A box tube of a drone's camera mount, 40 x 20 mm with 1.5 mm walls and an outer corner radius of 4 mm, lies in a saddle, and this part holds it there from the other side. The tube must slide lengthwise for balancing when the grip is eased. From the centre of the clamp, the saddle offers four M4 threads, 18 mm along the tube and 24.5 mm across it; the thin tube limits each screw to 0.5 N m. The saddle ends 0.4 mm short of the tube's middle plane. At the worse of its two places, a hard landing twists the tube about its own axis with 154 N m. Weight matters, as everything here hangs in flight. 120 are needed each year.

The landing's twist sizes the web. Between its rounded corners the tube's flat is 32 mm wide, so one edge of the flat pushes on the cap with 154 / 0.032 = 4.8 kN. The two screws on that side take 4.0 kN, 8.5 mm outside this edge, and bend the web with 34 N m. At 50 x 4.5 mm that is about 200 MPa, and about 223 MPa beside the hole in its middle. 6061-T6 yields at 240 MPa or more, so the web holds, but with only 7% to spare.

The part is milled from both faces. Its channel is 40.2 mm wide, so the tube slides when the screws are slack. The cap also stops 0.4 mm short of the middle plane; the 0.8 mm gap ensures that the screws squeeze the tube and not the saddle.

Only four legs remain round the 4.5 mm screw holes. Cutting away the sides between them saves about 11 g, and a 20 mm hole in the web another 4 g.

The model, in CadQuery:

```python
"""Saddle cap."""

import cadquery as cq

CLEAR = {2.5: 2.9, 3: 3.4, 4: 4.5, 5: 5.5, 6.35: 6.8}


def corners(x, y):
    return [(x, y), (-x, y), (-x, -y), (x, -y)]


BAR_W = 40
BAR_H = 20
SADDLE = (50, 58)
SADDLE_GAP = 0.4
CAP_WEB = 4.5
SADDLE_SCREWS = corners(18, 24.5)  # 0.5 N m; slackened, they let the tube slide by 12 mm each way
UPWARD = (True, True, False)


def tube_clamp(web):
    """Half a clamp for the 40 x 20 tube, which runs along x through the origin."""
    top = BAR_H / 2 + web
    return (
        cq.Workplane("XY", origin=(0, 0, SADDLE_GAP))
        .box(*SADDLE, top - SADDLE_GAP, centered=UPWARD)
        .edges("|Z")
        .fillet(5)
        .cut(cq.Workplane("XY").box(SADDLE[0], BAR_W + 0.2, BAR_H / 2, centered=UPWARD))
        .cut(cq.Workplane("XY").box(24, SADDLE[1], BAR_H / 2, centered=UPWARD))
    )


cap = (
    tube_clamp(CAP_WEB)
    .faces(">Z")
    .workplane(origin=(0, 0, 0))
    .pushPoints([(0, 0)])
    .hole(20)
    .pushPoints(SADDLE_SCREWS)
    .hole(CLEAR[4])
)

result = cap
```
